A humanoid robot's spine has to step forward just above the bearing it turns in, and this piece makes the step.

Take the turning axis as datum. Below is a solid vertical shaft, 46 mm in diameter; its top is cut at 15° to the horizontal, facing forward and up, and the cut crosses the axis at height 0. Above is a vertical tube, 40 mm outside with a 3 mm wall, its axis 40 mm forward. Its foot is cut at the same 15° and crosses that axis at height 69.3 mm. A sleeve of 40.2 mm bore and 34 mm length surrounds your lower end. All three neighbours are 6061 aluminium.

It carries everything above the waist: 70 N m of bending and 18 N m of twist. Indoors; one a year.

The two axes are 40 mm apart and the cuts 69.3 mm apart in height, so the piece is straight, leans 30° and measures 80 mm along its axis. I saw it from 40 x 3 tube in 6061-T6, the section of the tube above, so the walls meet edge to edge at the upper weld.

Both ends are cut 15° off square and parallel to each other. Each cut halves the bend, so the two oval faces at the upper joint match. The lower face seats on the solid shaft inside the sleeve, which fixes both height and direction before welding.

The tube's section modulus is 3,000 mm³, so 70 N m gives 23 MPa, and 18 N m of twist adds 3 MPa of shear. That leaves room for the softening beside the welds. A saw that tilts is all it needs.

The part in CadQuery (millimetres):

```python
"""Spine crank."""

from math import radians, tan
import cadquery as cq

TUBE_D = 40
SPINE_WALL = 3
CRANK_ANGLE = 30
CRANK_LENGTH = 80

MITRE = CRANK_ANGLE / 2


def tube(d, wall, start, end):
    return (
        cq.Workplane("XY", origin=(0, 0, start))
        .circle(d / 2)
        .circle(d / 2 - wall)
        .extrude(end - start)
    )


def make_spine_crank():
    """Drawn upright, with z along its own axis from the middle of the lower cut; in place it leans 30 degrees forward, toward -y.
    Its lower mitre seats on the solid shaft inside the sleeve, which sets its height and its direction."""
    rise = TUBE_D * tan(radians(MITRE))
    between_mitres = (
        cq.Workplane("YZ")
        .polyline(
            [
                (-TUBE_D, rise),
                (TUBE_D, -rise),
                (TUBE_D, CRANK_LENGTH - rise),
                (-TUBE_D, CRANK_LENGTH + rise),
            ]
        )
        .close()
        .extrude(TUBE_D, both=True)
    )
    return tube(TUBE_D, SPINE_WALL, -10, CRANK_LENGTH + 10).intersect(between_mitres)


result = make_spine_crank()
```
